The lower cover of our sweeper must be held down with no screw showing on top. I want four identical supports between it and the chassis plate, so 1,200 a year.

The cover is formed ABS, 3 mm thick, and flat where the supports go. Its underside lies 19 mm above the plate's top face. The plate is 4 mm steel with a 4.5 mm hole under each support, and an M4 x 12 screw comes up through it. The cover is taken off for service, so the thread must last.

Allow for a 100 N pull by hand at the cover's edge, all on one support. Temperatures run from 0 to 40 °C, with some damp.

Nothing may pass through the cover, so each support is bonded to its underside. ABS is the cover's own plastic, and the bond can be as good as the sheet. The boss is turned from rod, which needs no mould.

It is a plain cylinder, 18 mm in diameter and 19 mm long, to fill the gap. The upper end has no chamfer, so the whole ring of 235 mm² is glued. A 100 N pull gives 0.4 MPa there. The lower edge is chamfered 0.5 mm.

A thread cut in ABS would wear with service. The 5 mm bore therefore takes an M4 insert, 8 mm long, set in hot from below. The 12 mm screw passes 4 mm of plate and fills the insert's length.

CAD program (CadQuery, mm):

```python
"""Cover boss."""

import cadquery as cq

INSERT_HOLE = 5
WALL = 3
DECK_Z = 272
CHASSIS_TOP = 250
COVER_BOSS_L = DECK_Z - WALL - CHASSIS_TOP
COVER_BOSS = [(INSERT_HOLE / 2, 0), (8.5, 0), (9, 0.5), (9, COVER_BOSS_L), (INSERT_HOLE / 2, COVER_BOSS_L)]

result = cq.Workplane("XZ").polyline(COVER_BOSS).close().revolve(360, (0, 0), (0, 1))
```
